A camera head turns on a fixed spindle, on two ball bearings. A lock nut clamps the inner rings, and a piece is needed between them to pass the clamping force on.

1. Bearings 30 × 47 × 9 mm. Measured from the lower face of the lower one, they fill 0 to 9 mm and 33 to 42 mm.
2. The spindle between them is 30 mm in diameter.
3. The outer rings rest on a shoulder in the turning hub, exactly as long as the gap, with a bore of 43 mm.
4. The inner rings' faces reach out to about 35.4 mm in diameter.
5. The nut is tightened with 40 N m on M30 × 1.5.
6. The balls must stay free of preload.
7. The space is greased and sealed; 150 pieces a year.

The length decides how the bearings run. The gap is 33 − 9 = 24 mm, and the spacer is 24 long like the hub's shoulder. Tightening the nut then clamps the rings without loading the balls, provided that the two lengths agree within 0.02 mm. At a general tolerance of ±0.1 a short spacer would let the nut press the balls, so the drawings must give both lengths as 24 ±0.01.

It is turned from 303 stainless bar, with outside and bore in one chucking, then faced to length in soft jaws so that both ends are parallel.

The bore of 30.1 slides over the spindle. The outside of 34 stays within the inner rings' faces, and leaves 4.5 mm all round to the turning hub.

The nut pulls with roughly 40/(0.2 × 0.03) = 6.7 kN. Each end has 0.5 mm chamfers inside and out, which leave a contact ring of 96 mm². The pressure there is 70 N/mm², which the steel bears easily.

The part in build123d (millimetres):

```python
"""Pan spacer. The lower face of the lower bearing, from which the brief measures, lies at Z = 62."""

import math
from build123d import *

LEAD_IN = 0.5
B6906 = (30, 47, 9)
PAN_BEARING_Z = (62, 95)
PAN_SPACER, PAN_SPACER_BORE = ((PAN_BEARING_Z[0] + B6906[2], [(d, PAN_BEARING_Z[1])]) for d in (34, 30.1))
SIDES = (-1, 1)


def contour(profile, inside=False):
    """The (radius, z) corners of a turned profile, with a lead-in at each end, on each high shoulder and up each slight step."""
    z, steps = profile
    way, points = -1 if inside else 1, []
    for k, (d, end) in enumerate(steps):
        for side, edge in zip(SIDES, (z, end)):
            rise = way * (d - steps[k + side][0]) / 2 if 0 <= k + side < len(steps) else d
            lead_in = LEAD_IN if rise > 1.05 else rise if 0 < rise < 0.24 else 0
            points += [(d / 2, edge - side * LEAD_IN), (d / 2 - way * lead_in, edge)][::side] if lead_in else [(d / 2, edge)]
        z = end
    return [p for p, q in zip(points, points[1:] + points[:1]) if math.dist(p, q) > 1e-6]


def half_section(outside, bore=None):
    outer = contour(outside)
    inner = contour(bore, True) if bore else [(0, outer[0][1]), (0, outer[-1][1])]
    with BuildSketch(Plane.XZ) as section:
        Polygon(*outer, *inner[::-1], align=None)
    return section.sketch


outside = PAN_SPACER
bore = PAN_SPACER_BORE

with BuildPart() as piece:
    revolve(half_section(outside, bore), Axis.Z)

result = piece.part
```
